- Lies between a spray tank's lugs and the top plate of a drone, one on each side of the tank, and softens the seat.
- Two M6 screws, 112 mm apart, draw the lugs down through it into the plate.
- Its underside is glued to the plate.
- From the line of screws, the tank's opening starts 19 mm inboard. Screw heads stand on the plate 17.5 mm outboard.
- Along that line there is room for 85 mm each way from the midpoint.
- Tank and liquid weigh 22 kg, shared by the pair; 2 g in manoeuvres.
- Spilt crop chemicals, sun and rinsing.
- 1,000 a year.

EPDM stands up to weather and most water-based spray liquids. The pad is flat, so a steel-rule die cuts outline and holes from 5 mm strip in one stroke, without a mould.

It measures 26 x 140 mm. Its edges are 13 mm from the screw line, which leaves 6 mm to the tank's opening and 4.5 mm to the screw heads outboard. One strip under both screws can't turn.

Each pad carries 11 kg, or 108 N. Over about 3,500 mm² that is 0.03 MPa, and 0.06 MPa at 2 g. The weight alone hardly compresses it, so the screws set the squeeze.

The holes are 8 mm, which leaves 1 mm round each M6 screw. Corners of 5 mm radius are less likely to lift from the bonded face.

The model, in FreeCAD:

```python
"""Tank pad."""

import FreeCAD as App
import Part
from FreeCAD import Vector

SIDES = (1, -1)
TANK_BOLT_SPAN = 112
TANK_PAD = (26, 140, 5)
TANK_PAD_CORNER, TANK_PAD_HOLE = 5, 8

width, height, thickness = TANK_PAD

rubber = Part.makeBox(width, height, thickness, Vector(-width / 2, -height / 2, 0))
corners = [e for e in rubber.Edges if e.BoundBox.ZLength > thickness / 2]
rubber = rubber.makeFillet(TANK_PAD_CORNER, corners)

for s in SIDES:
    rubber = rubber.cut(Part.makeCylinder(TANK_PAD_HOLE / 2, thickness, Vector(0, s * TANK_BOLT_SPAN / 2, 0)))

result = rubber
Part.show(result)
```
